The fin of a drone is a thin plastic shell in two halves, and the pair would buckle at its root under 360 N from the side, acting about half a metre up. Design the left half of a filling that ties the left skin to the spar, the web and the opposite half.

Datum: the spar's axis, and the underside of the rib that closes the bay above. The spar is an upright 35 mm tube on the fin's middle plane. The web's front face is 133 mm aft. The leading edge lies about 185 mm ahead of the spar at the rib, and 225 mm ahead at 160 mm below it. The skin's inner face is about 30 mm from the middle plane beside the spar. Underneath, the tail cone's crown climbs in a bulging curve, from about 165 mm below the rib in front, through 79 mm at the spar, to 49 mm at the web. Mass at the tail is costly. Twelve a year.

The filling has to keep a thin skin from moving in or out, which takes area and little strength. Rigid foam does that at very little mass. Its flank is doubly curved, so it is milled; the middle face stays flat, and lies on the machine's table.

The foot slopes straight from 160 mm below the rib in front to 48 mm at the web. That line alone clears the tail cone only near its two ends: between them the cone's crown would stand up to 14 mm inside the foam, and the half wouldn't seat. So the cone's outside, about 1 mm larger all round, is cut out of the foot from the middle face; about 8 mm of foam stays behind the skin at the deepest place. The front stops 25 mm behind the leading edge, where the shell is stiff by its own curve. A half-round groove for the spar, 35.2 mm across the pair, leaves about 12 mm of foam between tube and skin.

Upright slots, 42 mm wide at a 51 mm pitch, remove much of the foam. Bridges of 9 mm stay between neighbours, and at least 8 mm along the edges. If the slots began 8 mm over the straight foot, the cut for the cone would break into the feet of two of them at the middle face, so all four begin 14 mm higher; at least 8 mm stays over the cone too, and the slot behind the spar is a round hole. No slot lies over the spar, so the glued groove there is unbroken from foot to rib.

The part in CadQuery (millimetres):

```python
"""Left root fin core. x runs left from the fin's middle plane, y aft and z up; the spar's axis is at y = 4600, and the underside of the rib at z = 1030."""

import math
import cadquery as cq

BOND = 0.15  # adhesive between a formed skin and what it lies on
FILM = 0.1  # adhesive between flat faces
SEAM = 0.08  # each half shell stops this far short of its parting plane
FIN = [(820, 4362, 5034, 34), (1400, 4508, 4945, 23), (1800, 4609, 4884, 15.5), (1940, 4648, 4862, 13), (2002, 4694, 4853, 10.5), (2053, 4766, 4845, 6.5), (2079, 4825, 4841, 2)]
FIN_WALL, FIN_APEX = 1.2, 2083
FIN_RIBS = (1030, 1400, 1850)
FIN_WEB_Y = 4733
FIN_SPAR_Y = 4600
FIN_SPAR_D = 35
FIN_SPAR = (734, 1410)
FIN_CORES = {"root": (870, 982), "lower": (1041, 1041), "upper": (1411, 1411)}  # the foot, front and rear, of the foam under each rib; the skins buckle at twice 360 N
FIN_CORE_NOSE, FIN_CORE_RIM, FIN_SLOT, FIN_SLOT_PITCH = 25, 8, 42, 51
FIN_CORE_GAP = 1  # between the foam's foot and the tail cone
FIN_SLOT_RISE = {"root": 14, "lower": 0, "upper": 0}  # keeps the rim over the tail cone, which rises into the root core's foot
BOOM_Y, BOOM_Z, BOOM_RISE = 2300, 405, 9.6
BOOM_R, BOOM_TAPER = 82, 0.0075
TAIL_RIDGE = [(1840, 68), (1900, 67.75), (1990, 73), (2110, 94), (2450, 164), (2600, 149), (2760, 127), (2900, 120), (3020, 98), (3120, 72)]  # the tail cone's crown, along and over the boom's axis


def sin(a):
    return math.sin(math.radians(a))


def cos(a):
    return math.cos(math.radians(a))


def spaced(a, b, n):
    return [a + (b - a) * k / (n - 1) for k in range(n)]


def fair(xs, ys):
    """The curve that a batten takes through the points, as a function of x."""
    h = [b - a for a, b in zip(xs, xs[1:])]
    bend = [0.0] * len(xs)
    for _ in range(40):
        for k in range(1, len(h)):
            kink = (ys[k + 1] - ys[k]) / h[k] - (ys[k] - ys[k - 1]) / h[k - 1]
            bend[k] = (6 * kink - h[k - 1] * bend[k - 1] - h[k] * bend[k + 1]) / (2 * (h[k - 1] + h[k]))

    def at(x):
        k = sum(knot <= x for knot in xs[1:-1])
        t = (x - xs[k]) / h[k]
        return ys[k] * (1 - t) + ys[k + 1] * t + h[k] ** 2 / 6 * (bend[k] * ((1 - t) ** 3 - 1 + t) + bend[k + 1] * (t ** 3 - t))
    return at


def lifted(surface, s, t, height):
    """The point that lies height outside surface(s, t)."""
    along, across = ([b - a for a, b in zip(surface(s - i, t - j), surface(s + i, t + j))] for i, j in ((1e-3, 0), (0, 1e-3)))
    normal = [along[k - 2] * across[k - 1] - along[k - 1] * across[k - 2] for k in range(3)]
    return tuple(p + n * height / math.hypot(*normal) for p, n in zip(surface(s, t), normal))


BOOM = cq.Location((0, BOOM_Y, BOOM_Z), (1, 0, 0), BOOM_RISE)
RIDGE_LINE = fair(*zip(*TAIL_RIDGE))
FIN_LINES = [fair([math.sqrt(FIN_APEX - row[0]) for row in FIN[::-1]], [row[k] for row in FIN[::-1]]) for k in range(1, 4)]


def fin_row(z):
    return [line(math.sqrt(FIN_APEX - z)) for line in FIN_LINES]


def fin_surface(run, turn):
    """The inside of the fin's left half; the run is the root of the distance from its top."""
    z = FIN_APEX - run ** 2
    front, rear, half = fin_row(z)
    share = sin(turn / 2)
    shape = 2.969 * share - 1.26 * share ** 2 - 3.516 * share ** 4 + 2.843 * share ** 6 - 1.036 * share ** 8
    return SEAM + (half - FIN_WALL - SEAM) * shape, front + FIN_WALL + (rear - front - FIN_WALL) * share ** 2, z


def tail_surface(v, turn):
    """The outside of the tail cone's upper half under the fin, v along the boom; the turn is 0 on the left side and 90 at the crown."""
    half = BOOM_R - BOOM_TAPER * v
    return half * cos(turn), v, half * sin(turn) + (RIDGE_LINE(v) - half) * sin(turn) ** 2


def fin_core_corners(bay):
    """In side view, from the front of its foot: it fills the bay under a rib, back to the web."""
    (front, rear), top, web = FIN_CORES[bay], FIN_RIBS[list(FIN_CORES).index(bay)] - FILM, FIN_WEB_Y - FILM
    return [(fin_row(front)[0] + FIN_CORE_NOSE, front), (web, rear), (web, top), (fin_row(top)[0] + FIN_CORE_NOSE, top)]


def fin_core_slots(bay):
    """The y, and the z of both round ends, of each upright slot that fits inside the core's rim; none lies over the spar."""
    toe, heel, _, brow = [cq.Vector(*corner) for corner in fin_core_corners(bay)]
    reach, found = FIN_SLOT / 2 + FIN_CORE_RIM, []
    for y in (FIN_SPAR_Y + k * FIN_SLOT_PITCH for k in range(-3, 3) if k or toe.y > FIN_SPAR[1]):
        low, high = (toe.y + ((y - toe.x) * edge.y + way * reach * edge.Length) / edge.x for edge, way in ((heel - toe, 1), (brow - toe, -1)))
        if min(high, brow.y - reach) > low + 5:
            found.append((y, math.ceil(low) + FIN_SLOT_RISE[bay], math.floor(min(high, brow.y - reach))))
    return found


def fin_core_blank(bay):
    """The core's side view with its slots, 50 thick."""
    side_view = cq.Workplane("YZ", origin=(FILM / 2, 0, 0))
    blank = side_view.polyline(fin_core_corners(bay)).close().extrude(50)
    for y, low, high in fin_core_slots(bay):
        place = side_view.pushPoints([(y, (low + high) / 2)])
        if high > low:
            slot = place.slot2D(high - low + FIN_SLOT, FIN_SLOT, 90)
        else:
            slot = place.circle(FIN_SLOT / 2)
        blank = blank.cut(slot.extrude(50))
    return blank


bay = "root"

corners, sections = fin_core_corners(bay), []
for z in spaced(corners[0][1] - 5, corners[-1][1] + 5, 5):
    points = [cq.Vector(*lifted(fin_surface, math.sqrt(FIN_APEX - z), turn, -BOND)[:2], z) for turn in spaced(10, 130, 25)]
    flank = cq.Edge.makeSpline(points, parameters=list(range(25)))
    start, end = flank.startPoint(), flank.endPoint()
    back = cq.Wire.makePolygon([end, cq.Vector(-5, end.y, z), cq.Vector(-5, start.y, z), start])
    sections.append(cq.Wire.assembleEdges([flank, *back.Edges()]))

cone_sections = []  # of the tail cone under the fin, a gap larger, from the boom's axis up
for v in spaced(2100, 2540, 12):
    points = [cq.Vector(x, v, z) for x, _, z in (lifted(tail_surface, v, turn, FIN_CORE_GAP) for turn in spaced(0, 180, 25))]
    arch = cq.Edge.makeSpline(points, parameters=list(range(25)))
    cone_sections.append(cq.Wire.assembleEdges([arch, cq.Edge.makeLine(arch.endPoint(), arch.startPoint())]))

tail_cone = cq.Solid.makeLoft(cone_sections).moved(BOOM)
spar = (
    cq.Workplane("XY", origin=(0, FIN_SPAR_Y, FIN_SPAR[0]))
    .circle(FIN_SPAR_D / 2 + FILM)
    .extrude(FIN_SPAR[1] - FIN_SPAR[0])
)

result = (
    cq.Workplane(obj=cq.Solid.makeLoft(sections))
    .intersect(fin_core_blank(bay))
    .cut(cq.Workplane(obj=tail_cone))
    .cut(spar)
)
```
